The body of a standard 60 mm fan, 38 mm deep with four 4.5 mm holes on a 50 mm square, must guide the air and hold the motor steady at 12,000 rpm in air up to 70 °C; 200,000 a year. With z 0 on the axis at the outlet face, it holds a brass bearing tube of 10 mm diameter from z 2.8 to 26, a lamination stack that starts at z 13.5, and an insulator with a 13.4 mm bore and a flat 6.05 mm from the axis, while a 32 mm driver board with a 14 mm bore lies at z 6 to 7. The impeller's hub, 18 mm in radius, starts at z 8, its blades start at z 8.8 at the root and run at 28 mm radius from z 12.5 to 32.5; a 6 mm clip is pushed on sideways below the tube, a 30 mm label covers it, and four 1.2 mm leads leave through the outlet flange.

Glass-filled PBT V0 is stiff when warm and moulds round the brass tube in one shot, with slides for the flats and ribbed corners.

The throat has a 28.5 mm radius and opens by 0.6° of draft toward the inlet, so the blade tips clear it by 0.5 to 0.7 mm. A bell mouth leads the air in.

Four curved struts and the wire channel carry the motor. The struts are 6.3 mm high and end 2.5 mm short of the blades. The motor's dish has a 2.2 mm floor and eleven ribs 3 mm high against rocking. Its rim ends 0.7 mm below the hub and stops a rotor that is pushed in.

A 13 mm boss grips the tube up to z 13.5, where the stack sits, and has a flat that keys the insulator. Underneath are a well with a tool slot for the clip and a 0.3 mm recess for the label. At the flange the leads squeeze past two lips about 1 mm apart.

CAD program (FreeCAD, mm):

```python
"""Frame."""

import FreeCAD as App
import Part
from FreeCAD import Vector
from math import acos, atan2, cos, degrees, hypot, radians, sin, sqrt, tan

FAN, DEPTH, FLANGE, CORNER_R, EDGE_R = 60, 38, 4, 4, 0.5
HOLE_PITCH, HOLE_D = 50, 4.5
FLAT_W, FLAT_SUNK = 20, 0.25
DUCT_R, FLARE_R, FLARE_Z, BELL_R, BELL_Z = 30, 32.8, 18, 32.3, 30
RIB_R, RIB_W, RIB_Z, RIB_ANGLE = 31.3, 1.6, (20.6, 28), 34
BORE_R, THROAT_Z, MOUTH_R, INLET_Z = 28.5, 12, 31.5, 33
SEAT_R, SEAT_H, SEAT_WALL = 18, 7.3, 1.6  # its rim stops a rotor that is pushed in
STRUT_W, STRUT_H, STRUT_R, STRUT_AT, STRUT_ANGLE = 2.4, 6.3, 20.5, 25, 29
CHANNEL_ANGLE, CHANNEL_SIDES, CHANNEL_DEEP, CHANNEL_WALL = 242, (-2.7, 4.4), 2.8, 1.2
EXIT_X, EXIT_W, EXIT_H, EXIT_L, KEEPER, KEEPER_GAP = -15.5, 6, 2.9, 7, 1, 1
FLOOR_T, SEAT_RIBS, SEAT_RIB_W, STEP_Z = 2.2, 12, 1.6, 5.5  # they put the motor's rocking well over its running speed
WELL_R, TOOL_W, TOOL_R, BOSS_R, BOSS_FLAT = 7.25, 6.6, 11.5, 6.5, 5.9
LABEL_D = 30
LABEL_SUNK = 0.3
DRAFT, SHUT_OFF = 0.6, 3
TUBE_D = 10
TUBE_Z = 2.8
STACK_Z = 13.5
KEY_ANGLE = 45
BOARD_Z = 6
LEAD_R = 14.2
LEAD_STEP = 8.5
PLAY = 0.1
CORE_R = BORE_R - THROAT_Z * tan(radians(SHUT_OFF))
LEAD_ANGLES = [CHANNEL_ANGLE + degrees(sum(CHANNEL_SIDES) / 2 / LEAD_R) + (k - 1.5) * LEAD_STEP for k in range(4)]


def about_z(part, angle):
    return part.rotated(Vector(0, 0, 0), Vector(0, 0, 1), angle)


def turned(*points, via=None):
    """A solid of revolution about z from (radius, z) points."""
    path = [Vector(r, 0, z) for r, z in points]
    if via:
        closing = Part.Arc(path[-1], Vector(via[0], 0, via[1]), path[0]).toShape()
    else:
        closing = Part.makeLine(path[-1], path[0])
    profile = Part.Wire(Part.makePolygon(path).Edges + [closing])
    return Part.Face(profile).revolve(Vector(0, 0, 0), Vector(0, 0, 1), 360)


def centred_box(length, width, height, z=0):
    return Part.makeBox(length, width, height, Vector(-length / 2, -width / 2, z))


def wedge(length, width, height, run_x, run_y):
    """A block on the origin whose sides lean in by run_x and run_y over its height."""
    x, y = length / 2, width / 2
    block = Part.makeWedge(-x, 0, -y, run_y - y, run_x - x, x, abs(height), y, y - run_y, x - run_x)
    return block.rotated(Vector(0, 0, 0), Vector(1, 0, 0), 90 if height > 0 else -90)


def tapered(length, width, height, taper, at, corner=0):
    """A drafted block, centred on its base, with round corners if asked."""
    run = abs(height) * tan(radians(taper))
    if not corner:
        return wedge(length, width, height, run, run).translated(at)
    x, y = length / 2 - corner, width / 2 - corner
    block = wedge(length, 2 * y, height, run, 0).fuse(wedge(2 * x, width, height, 0, run))
    quarter = Part.makeCone(corner, corner - run, height, Vector(0, 0, 0), Vector(0, 0, 1), 90)
    for k, centre in enumerate([(x, y), (-x, y), (-x, -y), (x, -y)]):
        block = block.fuse(about_z(quarter, 90 * k).translated(Vector(*centre, 0)))
    return block.removeSplitter().translated(at)


def air_passage():
    """Flared outlet, throat and bell mouth, flattened where they near the frame's sides."""
    inlet_r = BORE_R + (INLET_Z - THROAT_Z) * tan(radians(DRAFT))
    out, up = MOUTH_R - inlet_r, DEPTH - INLET_Z
    chord = hypot(out, up)
    sag = 7 - sqrt(7**2 - (chord / 2) ** 2)
    passage = turned(
        (MOUTH_R, DEPTH), (0, DEPTH), (0, 0), (MOUTH_R, 0), (BORE_R, THROAT_Z), (inlet_r, INLET_Z),
        via=(inlet_r + out / 2 - sag * up / chord, INLET_Z + up / 2 + sag * out / chord),
    )
    squares = []
    for z, run in ((0, THROAT_Z), (THROAT_Z, 0), (DEPTH, DEPTH - THROAT_Z)):
        s = BORE_R + PLAY + run * tan(radians(DRAFT))
        squares.append(Part.makePolygon([Vector(x, y, z) for x, y in ((-s, -s), (s, -s), (s, s), (-s, s), (-s, -s))]))
    sides = Part.makeLoft(squares, True, True)
    passage = passage.common(sides)
    # lands that carry the struts and the wire channel across the flare
    foot = STRUT_ANGLE + degrees(acos((STRUT_AT**2 + BORE_R**2 - STRUT_R**2) / (2 * STRUT_AT * BORE_R)))
    land = tapered(10, 2 * STRUT_W, -THROAT_Z, 1, Vector(FAN / 2, 0, THROAT_Z))
    for k in range(4):
        passage = passage.cut(about_z(land, foot + 90 * k))
    channel_land = tapered(
        10, CHANNEL_SIDES[1] - CHANNEL_SIDES[0] + 3 * CHANNEL_WALL, -THROAT_Z, 1,
        Vector(FAN / 2, sum(CHANNEL_SIDES) / 2, THROAT_Z),
    )
    passage = passage.cut(about_z(channel_land, CHANNEL_ANGLE))
    return passage.fuse(turned((0, 0), (CORE_R, 0), (BORE_R, THROAT_Z), (0, THROAT_Z))).removeSplitter()


def struts():
    """Four curved struts, thinner toward the blades, and the wire channel's body."""
    half = [(STRUT_W / 2 - 0.2, 0), (STRUT_W / 2, EDGE_R), (STRUT_W / 3, STRUT_H)]
    section = half + [(-x, z) for x, z in half[::-1]]
    outline = Part.makePolygon([Vector(STRUT_R + x, 0, z) for x, z in section + section[:1]])
    arc = Part.Face(outline).revolve(Vector(0, 0, 0), Vector(0, 0, 1), 60)
    arc = about_z(arc, 85).translated(Vector(STRUT_AT, 0, 0))
    channel = tapered(
        20, CHANNEL_SIDES[1] - CHANNEL_SIDES[0] + 2 * CHANNEL_WALL + 0.8, CHANNEL_DEEP + CHANNEL_WALL, 1,
        Vector(BORE_R - 4, sum(CHANNEL_SIDES) / 2 + 0.4, 0),
    )
    part = about_z(channel, CHANNEL_ANGLE)
    for k in range(4):
        part = part.fuse(about_z(arc, STRUT_ANGLE + 90 * k))
    span = Part.makeCylinder(BORE_R + 0.5, STRUT_H).cut(Part.makeCylinder(SEAT_R - SEAT_WALL / 2, STRUT_H))
    return part.common(span).removeSplitter()


def wire_way():
    """The groove from under the board, the window through the flange with two lips that the leads are squeezed past, and the recess behind it."""
    groove = tapered(
        FAN / 2, CHANNEL_SIDES[1] - CHANNEL_SIDES[0], CHANNEL_DEEP, 1,
        Vector(LEAD_R - 2.5 + FAN / 4, sum(CHANNEL_SIDES) / 2, 0),
    )
    window = tapered(EXIT_W, 2 * EXIT_H, FLANGE + 0.2, 1, Vector(EXIT_X, -FAN / 2, 0))
    way = about_z(groove, CHANNEL_ANGLE).fuse(window)
    gap = KEEPER_GAP + PLAY
    lip_w = (3 * EXIT_W - gap) / 2
    for x in (-(gap + lip_w) / 2, (gap + lip_w) / 2):
        at = Vector(EXIT_X + x, -FAN / 2 - KEEPER, 0)
        way = way.cut(tapered(lip_w, 4 * KEEPER, FLANGE + 0.2, -DRAFT, at, corner=0.01))
    recess = tapered(2 * EXIT_W, EXIT_L, EXIT_H, 1, Vector(0, 0, 0))
    recess = recess.rotated(Vector(0, 0, 0), Vector(1, 0, 0), -90)
    recess = recess.translated(Vector(EXIT_X - EXIT_W / 2, -FAN / 2, FLANGE + EXIT_L / 2))
    return way.fuse(recess).removeSplitter()


def well(z, height, grow=0.0):
    """The room for the shaft's clip, with a slot for the tool that pushes it on."""
    slot = tapered(TOOL_R + 2 * grow, TOOL_W + 2 * grow, height, 1, Vector(TOOL_R / 2, 0, z), corner=1 + grow)
    room = Part.makeCone(WELL_R + grow, WELL_R + grow - height * tan(radians(1)), height, Vector(0, 0, z))
    return room.fuse(slot).removeSplitter()


def motor_seat():
    """A ribbed dish with the label's recess, and the boss that grips the tube and carries the stack. Its flat keys the stator."""
    floor = LABEL_SUNK + FLOOR_T
    seat = turned((0, LABEL_SUNK), (LABEL_D / 2 + 0.3, LABEL_SUNK), (LABEL_D / 2 + 0.3, 0), (SEAT_R - EDGE_R, 0), (SEAT_R, EDGE_R),
                  (SEAT_R - 0.1, SEAT_H), (SEAT_R - SEAT_WALL + 0.1, SEAT_H), (SEAT_R - SEAT_WALL, floor), (0, floor))
    seat = seat.fuse(well(floor, STEP_Z - floor, SEAT_WALL))
    rib_l = SEAT_R - SEAT_WALL / 2 - WELL_R
    rib = tapered(rib_l, SEAT_RIB_W, STEP_Z - floor, 1, Vector(WELL_R + rib_l / 2, 0, floor))
    for angle in [(k + 0.5) * 360 / SEAT_RIBS for k in range(SEAT_RIBS)]:
        if not LEAD_ANGLES[0] < angle < LEAD_ANGLES[-1]:
            seat = seat.fuse(about_z(rib, angle))
    seat = seat.fuse(turned((0, STEP_Z), (BOSS_R + 0.1, STEP_Z), (BOSS_R, STACK_Z), (0, STACK_Z))).removeSplitter()
    flat = tapered(2, TUBE_D, BOARD_Z - STACK_Z, DRAFT, Vector(BOSS_FLAT + 1, 0, STACK_Z))
    return (
        seat.cut(about_z(flat, -KEY_ANGLE))
        .cut(well(0, TUBE_Z))
        .cut(Part.makeCylinder(TUBE_D / 2, STACK_Z))
    )


block = centred_box(FAN, FAN, DEPTH)
block = block.makeFillet(CORNER_R, [e for e in block.Edges if e.BoundBox.ZLength > 1])
block = block.makeFillet(EDGE_R, [e for e in block.Edges if e.BoundBox.ZLength < 1])

# flanges and duct
bell_out, bell_up = BELL_R - DUCT_R, DEPTH - FLANGE - BELL_Z
bell_turn = atan2(bell_out, bell_up)
bell_arc_r = hypot(bell_out, bell_up) / (2 * sin(bell_turn))
frame = turned(
    (BELL_R, DEPTH - FLANGE),
    (FAN * 0.75, DEPTH - FLANGE + 0.25),
    (FAN * 0.75, DEPTH),
    (0, DEPTH),
    (0, 0),
    (FAN * 0.75, 0),
    (FAN * 0.75, FLANGE - 0.25),
    (FLARE_R, FLANGE),
    (DUCT_R, FLARE_Z),
    (DUCT_R, BELL_Z),
    via=(DUCT_R + bell_arc_r * (1 - cos(bell_turn)), BELL_Z + bell_arc_r * sin(bell_turn)),
)
for z in RIB_Z:
    hoop = Part.makeCylinder(RIB_R, RIB_W, Vector(0, 0, z - RIB_W / 2))
    frame = frame.fuse(hoop.makeFillet(0.4, [e for e in hoop.Edges if isinstance(e.Curve, Part.Circle)]))

# flats, and two lengthwise ribs in each corner
rib_x = RIB_R * sin(radians(RIB_ANGLE))
rib = centred_box(RIB_W, FAN + 5, DEPTH)
ribs = rib.translated(Vector(-rib_x, 0, 0)).fuse(rib.translated(Vector(rib_x, 0, 0)))
ribs = ribs.fuse(about_z(ribs, 90)).common(Part.makeCylinder(RIB_R + PLAY, DEPTH))
flats = centred_box(FLAT_W, FAN + 5, DEPTH)
flats = flats.fuse(about_z(flats, 90))
frame = frame.fuse(ribs.fuse(flats).removeSplitter()).removeSplitter().common(block)
sunk = FAN - 2 * FLAT_SUNK
frame = frame.cut(
    centred_box(FAN + 5, FAN + 5, DEPTH - 2 * FLANGE, FLANGE).cut(centred_box(sunk, sunk, DEPTH - 2 * FLANGE, FLANGE))
)

frame = frame.cut(air_passage()).fuse(motor_seat()).fuse(struts()).removeSplitter().cut(wire_way())
for x in (-HOLE_PITCH / 2, HOLE_PITCH / 2):
    for y in (-HOLE_PITCH / 2, HOLE_PITCH / 2):
        frame = frame.cut(Part.makeCylinder(HOLE_D / 2, DEPTH, Vector(x, y, 0)))

result = frame.removeSplitter()
Part.show(result)
```
